Two parallel cheeks, 60 mm apart, form the body of a clamp that is lowered over a part's horn and then closes on it.

Positions are (y, z) from the centre of the bar above, y toward the operator, z up:
- Carrier plate: underside z −25, 76 mm wide.
- Horn: y −26 to 38, top z −148. Keep 12 mm free in front for guides.
- Jaw block: y 47 to 70, M6 screws at (59, −150) and (59, −208).
- 10 mm shoulder screws: (−70, −124), (−104, −208), (−48, −208).
- Cylinder plate: y −138 to −130, z −217 to −138.
- M6 stop (−46.8, −145); M5 guide screws (±12, −128), held by threads in the cheek; M4 valve screws (40, −76), (40, −113).

The horn is squeezed at z −184 with 1,670 N, shared by both cheeks. A hand lever must get in from the side, above the horn, to free the linkage. We need 160 a year.

Squeezing the horn tries to spread the cheek's two legs, and the rear leg is the slimmer. It is 23 mm wide and carries 835 N, 44 mm below its root: 36.7 Nm, or 83 MPa in 5 mm plate. S355 leaves a factor of four, before the notch effect of the 4 mm corner radius.

The throat is 85 mm wide and 77 mm deep. Its front edge stands 12 mm off the horn for the guides, its rear edge lines up with the jaw block, and its top clears the horn by 8 mm.

Everything lies in one plane, so the cheek is laser cut. The three 10.1 mm holes for shoulder screws are the exception: they are drilled in line through both cheeks after welding, because heat would pull ready-made holes apart. The two 5 mm holes are drawn at thread size: they are cut at 4.2 mm and tapped M5 for the guide screws. A window above the throat, up to 57 mm wide and 74 mm high, lets the lever in.

CAD program (build123d, mm):

```python
"""Clamp cheek, drawn flat: own x and y are the brief's y and z, from the bar's centre; own z is the thickness."""

from functools import cache
from build123d import *

CUT = Mode.SUBTRACT
CLEAR = {4: 4.5, 5: 5.5, 6: 6.6, 8: 9, 10: 11, 12: 13, 16: 17}  # clearance holes
TUBE = 40
HALF = TUBE / 2
PLATE_T = 5
PLATE_W = 76
POST_FROM = HALF + PLATE_T
SIDE_T = 5
THROAT_FRONT, THROAT_BACK, THROAT_TOP, CLAMP_LOW, CLAMP_BACK = -38, 47, -140, -217, 70
FLANGE_Y = -130
FLANGE_TOP = -138
PIVOT = (-70, -124)
ARM_HUB = 16
TRACK_BOLTS, TRACK_HOLE = [(-104, -208), (-48, -208)], 10.1  # for shoulder screws ISO 7379, as at the pivot
ARM_STOP = (PIVOT[0] + ARM_HUB + 7.2, -145)  # the corners of its head stay 1 mm clear of the shut arm; it only catches an arm whose link has failed
JAW_BOLTS = [(59, -150), (59, -208)]
SENSE_SCREWS = [(40, -76), (40, -113)]
HORN_GUIDE_SCREWS = [(-12, -128), (12, -128)]


def profile(corners, plane=Plane.XY):
    """A closed outline through (x, y) or (x, y, corner radius)."""
    points = [tuple(c[:2]) for c in corners]
    if sum(a[0] * b[1] - a[1] * b[0] for a, b in zip(points, points[1:] + points[:1])) < 0:
        points.reverse()
    with BuildSketch(plane) as sketch:
        Polygon(*points, align=None)
        for x, y, r in (c for c in corners if len(c) == 3 and c[2]):
            fillet(sketch.vertices().sort_by_distance((x, y, 0))[0], r)
    return sketch.sketch


@cache
def make_clamp_cheek():
    with BuildPart() as cheek:
        extrude(profile([(-PLATE_W / 2, -POST_FROM), (PLATE_W / 2, -POST_FROM), (CLAMP_BACK, -72, 20), (CLAMP_BACK, CLAMP_LOW, 4), (THROAT_BACK, CLAMP_LOW, 4), (THROAT_BACK, THROAT_TOP, 4),
                         (THROAT_FRONT, THROAT_TOP, 4), (THROAT_FRONT, CLAMP_LOW, 4), (FLANGE_Y, CLAMP_LOW), (FLANGE_Y, FLANGE_TOP), (-112, FLANGE_TOP, 4)]), SIDE_T)
        extrude(profile([(-24, -42, 4), (5, -42, 4), (5, -116, 4), (-54, -116, 4)]), SIDE_T, mode=CUT)
        with Locations(PIVOT, *TRACK_BOLTS):
            Hole(TRACK_HOLE / 2)
        with Locations(*HORN_GUIDE_SCREWS):
            Hole(2.5)
        with Locations(*JAW_BOLTS, ARM_STOP):
            Hole(CLEAR[6] / 2)
        with Locations(*SENSE_SCREWS):
            Hole(CLEAR[4] / 2)
    return cheek.part


result = make_clamp_cheek()
```
